Design the piece that keeps a roller bearing's inner ring on the journal of a robot's crank. The ring, 120 mm in bore, is shrunk on. Its flat face reaches out to about 144 mm and stands 0.5 mm proud of the journal's end. The journal is hollow, 72 mm inside, with six M10 threads, 22 mm deep, on a 96 mm circle in its end. The bearing carries up to 95 kN radially, in changing directions, but hardly any thrust, because its outer ring floats. The piece must not touch the outer ring or the seal. Yearly need: 300, in a dry, greased space.

A ring creeps along its seat when a heavy radial load keeps changing direction, so it has to be clamped and not just stopped. A flat ring of C45, turned from thick tube and drilled in a jig, does that.

It is 136 mm outside. That covers the inner ring's face by 8 mm a side, less the chamfers, and stays inside the 144 mm limit. The bore is 72 mm like the journal's, so the hollow stays open.

Because the journal ends 0.5 mm below the ring's face, the plate bears on the ring alone and all the screws' pull goes into the clamping, as long as the plate doesn't dish by that much. It is 12 mm thick to bridge from the screw circle to the ring, whose face begins 14 mm further out, past its chamfer. This limits the torque: the screws go in with threadlocker and 15 N m, no more. Each then pulls with about 7.5 kN, and all six with 45 kN, which is plenty where there is hardly any thrust. The plate's section is bent by 45 kN × 14 mm / 2π = 100 N m and has 21 × 12² / 6 = 504 mm³ at a hole, so it bears 200 MPa, where C45 yields at 300 or more. Its bore sinks by about 0.2 mm of the 0.5. The full 80 N m of a class 12.9 screw would make that over 1000 MPa, bend the plate for good and press it onto the journal. Six 11 mm holes take M10 × 30 screws, which reach about 18 mm into the journal. Both faces are flat and alike, so it can't be fitted the wrong way round.

The part in CadQuery (millimetres):

```python
"""Journal plate."""

import cadquery as cq

CLEAR = {3: 3.4, 4: 4.5, 5: 5.5, 6: 6.6, 8: 9, 10: 11, 12: 13.5, 16: 17.5, 20: 22, 24: 26}

SUPPORT_BORE = 120
JOURNAL_BORE = 72
JOURNAL_PLATE_T = 12

result = (
    cq.Workplane("XY")
    .circle((SUPPORT_BORE + 16) / 2)
    .circle(JOURNAL_BORE / 2)
    .extrude(JOURNAL_PLATE_T)
    .faces("|Z")
    .edges()
    .chamfer(1)
    .faces(">Z")
    .workplane(origin=(0, 0, JOURNAL_PLATE_T))
    .polarArray((SUPPORT_BORE + JOURNAL_BORE) / 4, 0, 360, 6)
    .hole(CLEAR[10])
)
```
